A stepper motor drives an autosampler's long axis through a short toothed belt. It needs a mount that can be shifted to tension the belt.

Datum: the motor's axis on its flange face; the shaft points to +y, the belt runs to +x, z is up.

- Motor: 56.4 square, 56 long behind the flange, 0.7 kg; pilot 38.1 x 1.6; four 5.1 holes, 47.14 square.
- Belt: centred at y = 16.5, pulling 39 N at stall, plus pretension.
- Housing floor: top face at z = -36.5, 2.5 thick, with two slots along x for M4 screws at x = ±15, y = -22. They allow 2 back and 5 forward.
- The screws can be reached only from below, with the housing closed.
- Dry interior, some acid fumes. 500 needed a year.

An angle folded from 2.5 mm 5052 sheet is enough: laser-cut, one bend, tumbled and anodised. The belt pulls parallel to the upright, but 15 mm in front of its middle and 35 mm above the foot's. At stall it twists the upright by 39 N x 15 mm, about 5 MPa of shear, and the foot by 39 N x 35 mm, about 11 MPa. Pretension adds to both, but 5052-H32 yields in shear only at about 110 MPa. The motor's weight bends the fold by only 7 N x 28 mm, about 3 MPa over the 62 mm width.

The foot turns back under the motor, so the angle takes no floor behind the motor. Its top lies 5.8 mm below the motor. That gap holds two self-clinching M4 nuts, for which the foot has 5.4 mm holes. Captive nuts are needed because nobody can hold a loose one from above while the belt is tensioned from below.

The upright has a 38.3 mm hole for the pilot, which centres the motor, and four 4.5 mm holes for M4 screws.

The part in build123d (millimetres):

```python
"""Motor bracket. Origin: the motor's axis on its seat"""

from build123d import *

Z = Vector(0, 0, 1)
BELOW = (Align.CENTER, Align.CENTER, Align.MAX)
SIDES = (-1, 1)
CLEAR = {2.5: 2.9, 3: 3.4, 4: 4.5, 5: 5.5}
CLINCH = {3: (4.2, 6.3, 1.5), 4: (5.4, 7.9, 2), 5: (6.4, 8.7, 2)}  # hole, body, height
FLOOR = 56
CHASSIS_T = 2.5
DECK = FLOOR + CHASSIS_T
SCREW_Z = 95
BRACKET_W, BRACKET_FOOT = 62, 36
BRACKET_SCREWS = [(s * 15, -22) for s in SIDES]
NEMA23 = dict(side=56.4, length=56, holes=47.14, hole=5.1, pilot=38.1, boss=1.6, shaft=8, reach=21, front=5, rear=14, corner=4)


def drill(places, d, depth, lead_in=0):
    """Holes in the open part, from each place down its -z."""
    with Locations(*places):
        Cylinder(d / 2, depth, align=BELOW, mode=Mode.SUBTRACT)
        if lead_in:
            Cone(d / 2, d / 2 + lead_in, lead_in, align=BELOW, mode=Mode.SUBTRACT)


def folded(points, t, radius=None):
    """Section of a sheet of thickness t, folded square along these points of its middle line."""
    radius = radius or t
    points = [Vector(*p) for p in points]
    ways = [(b - a).normalized() for a, b in zip(points, points[1:])]
    lefts = [Z.cross(w) * (t / 2) for w in ways]
    shifts = [lefts[0], *(a + b for a, b in zip(lefts, lefts[1:])), lefts[-1]]
    with BuildSketch() as section:
        Polygon(*[p - s for p, s in zip(points, shifts)], *[p + s for p, s in zip(points, shifts)][::-1], align=None)
        for p, s, a, b in zip(points[1:], shifts[1:], ways, ways[1:]):
            inward = s * a.cross(b).Z
            fillet(section.vertices().sort_by_distance(p + inward)[0], radius)
            fillet(section.vertices().sort_by_distance(p - inward)[0], radius + t)
    return section.sketch


t, foot = CHASSIS_T, DECK - SCREW_Z
with BuildPart() as bracket:
    with BuildSketch(Plane.YZ):
        add(folded([(t / 2, BRACKET_W / 2), (t / 2, foot + t / 2), (-BRACKET_FOOT, foot + t / 2)], t))
    extrude(amount=BRACKET_W / 2, both=True)
    with BuildSketch(Plane.XZ):  # NEMA 23 face
        Circle(NEMA23["pilot"] / 2 + 0.1)
        with GridLocations(NEMA23["holes"], NEMA23["holes"], 2, 2):
            Circle(CLEAR[4] / 2)
    extrude(amount=-t, mode=Mode.SUBTRACT)
    drill([(x, y, foot + t) for x, y in BRACKET_SCREWS], CLINCH[4][0], t)

result = bracket.part
```
